Please design the release slider that locks a switch body of about 200 g on a 35 mm top-hat rail. It must snap over the rail's lip by itself, be pulled free with a screwdriver, and stay in the body when pulled.

Datum: rail centreline and the body's rear face; Z into the body, the slider on the -Y side.

- Rail lip: edge at Y -17.5, filling Z 4 to 5.
- Guide in the body, from Y -30.5 to -17.7: 11.2 wide up to Z 2, then 14 wide up to Z 6.9, falling to 6.8 at the inner end. Inside Y -17.7 the space opens to Z 11.5.
- Return spring 4.2 across on axis Z 3.3. It bears on the slider at Y -19.2 and on a body post, 2.4 wide, at Y -27. It pushes with 3.5 to 7 N.
- The post runs from Y -27 to -29.8 and reaches down to Z 1.3. Its outer face stops the slider at rest, against the spring's push.
- Travel 2.8 mm outward.

Indoor cabinet, 50,000 a year.

The slider has to run dry in its guide and also flex once at assembly. Acetal does both, and it is moulded in one piece.

The nose reaches Y -15.2, so it covers 2.3 mm of the lip. Its ramp rises 3 mm over 2.5 mm, and pressing the body on the rail pushes the slider back. A travel of 2.8 mm clears the lip.

Flanges 13.4 mm wide run in the guide's wide part. From them two thin arms, 1.3 mm thick, carry barbs that catch the guide's inner end at full travel. To pass the guide a barb bends 0.7 mm at 5.8 mm from the root: 1.5 x 1.3 x 0.7 / 5.8² = 4.1% strain, which acetal bears once.

A window holds the spring, and a channel lets the post pass. The tip stands 8.5 mm outside the body, with a 6.6 x 1.8 mm slot for the blade.

The model, in CadQuery:

```python
"""Rail slider."""

import cadquery as cq

DRAFT = 0.5
FIT = 0.2
SIDES = (-1, 1)
HEIGHT = 61
RAIL_W = 35.4
RAIL_FLOOR = 5
RAIL_SLOT = 1.3
SLIDER_W = 10.8
SLIDER_TIP = 39
SLIDER_ROOF = 6.8
SLIDER_BEVEL = 1.5
FLANGE_W, LIP_T, NOSE_REACH, SLIDER_TRAVEL, BARB_H = 13.4, 2, 2.5, 2.8, 0.9
WINDOW_W, WINDOW_Y, LATCH_POST, LATCH_POST_L, LATCH_AXIS = 5.4, (19.2, 27), 2.4, 2.8, 3.3
LATCH_FLOOR = LATCH_AXIS - 2.2
SLIDER_SPRING = (0.45, 4.2, 6, 10.5, WINDOW_Y[1] - WINDOW_Y[0])


def up(z):
    return cq.Workplane("XY", origin=(0, 0, z))


def down(z):
    """A workplane that faces the back; its y runs against Y."""
    return cq.Workplane(cq.Plane(origin=(0, 0, z), xDir=(1, 0, 0), normal=(0, 0, -1)))


rail, half, top, hook = RAIL_W / 2, SLIDER_W / 2, SLIDER_ROOF - FIT, RAIL_FLOOR - RAIL_SLOT


def plan(z):
    """The slider's outline with its round tip."""
    return (
        up(z)
        .moveTo(-half, -rail)
        .lineTo(-half, half - SLIDER_TIP)
        .threePointArc((0, -SLIDER_TIP), (half, half - SLIDER_TIP))
        .lineTo(half, -rail)
        .close()
    )


slider = plan(FIT).extrude(3)
slider = slider.union(plan(FIT + 3).extrude(top - FIT - 3, taper=1))

flange_y0, flange_y1 = -HEIGHT / 2, -rail - 3
flange = (
    up(LIP_T + FIT)
    .moveTo(0, (flange_y0 + flange_y1) / 2)
    .rect(FLANGE_W, flange_y1 - flange_y0)
    .extrude(top - LIP_T - FIT, taper=DRAFT)
)
slider = slider.union(flange)

bevel = (
    cq.Workplane("YZ")
    .polyline([
        (-SLIDER_TIP, top - SLIDER_BEVEL),
        (SLIDER_BEVEL - SLIDER_TIP, top),
        (-SLIDER_TIP, top),
    ])
    .close()
    .extrude(half, both=True)
)
slider = slider.cut(bevel)

# Nose with its lead-in ramp
nose = (
    cq.Workplane("YZ")
    .polyline([
        (-rail - 1, FIT),
        (-rail, FIT),
        (NOSE_REACH - rail, FIT + 3),
        (NOSE_REACH - rail, hook),
        (-rail - 1, hook),
    ])
    .close()
    .extrude(half, both=True)
)
slider = slider.union(nose)

# Barbed arms that keep it in the base
barb = SLIDER_TRAVEL - rail
for s in SIDES:
    arm = (
        cq.Workplane("YZ", origin=(s * (half + FIT), 0, 0))
        .polyline([
            (-rail - 3.5, RAIL_FLOOR + 0.3),
            (barb + 1.6, RAIL_FLOOR + 0.3),
            (barb + 1.6, top),
            (barb, top + BARB_H),
            (barb, top),
            (-rail - 3.5, top),
        ])
        .close()
        .extrude(s * (FLANGE_W / 2 - half - FIT - 0.05))
    )
    slider = slider.union(arm)

window_y0, window_y1 = WINDOW_Y[0] + 0.6, WINDOW_Y[1] + 0.3
windows = (
    down(top)
    .moveTo(0, (window_y0 + window_y1) / 2)
    .rect(WINDOW_W, window_y1 - window_y0)
    .moveTo(0, SLIDER_TIP - 5)
    .slot2D(6.6, 1.8)  # for a screwdriver
    .extrude(top, taper=DRAFT)
)
slider = slider.cut(windows)

# Channel for the base's post, seat of the spring
post, seat = LATCH_POST / 2 + FIT, SLIDER_SPRING[1] / 2 + FIT
seat_y0, seat_y1 = WINDOW_Y[0] - 0.02, WINDOW_Y[1]
channel_end = WINDOW_Y[1] + LATCH_POST_L + 0.02
channel = (
    down(top)
    .polyline([
        (-post, 0),
        (post, 0),
        (post, seat_y0),
        (seat, seat_y0),
        (seat, seat_y1),
        (post, seat_y1),
        (post, channel_end),
        (-post, channel_end),
        (-post, seat_y1),
        (-seat, seat_y1),
        (-seat, seat_y0),
        (-post, seat_y0),
    ])
    .close()
    .extrude(top - LATCH_FLOOR, taper=DRAFT)
)
slider = slider.cut(channel)

groove = up(FIT).moveTo(0, -HEIGHT / 2).slot2D(WINDOW_W, 1.2).extrude(0.7)
slider = slider.cut(groove)

result = slider
```
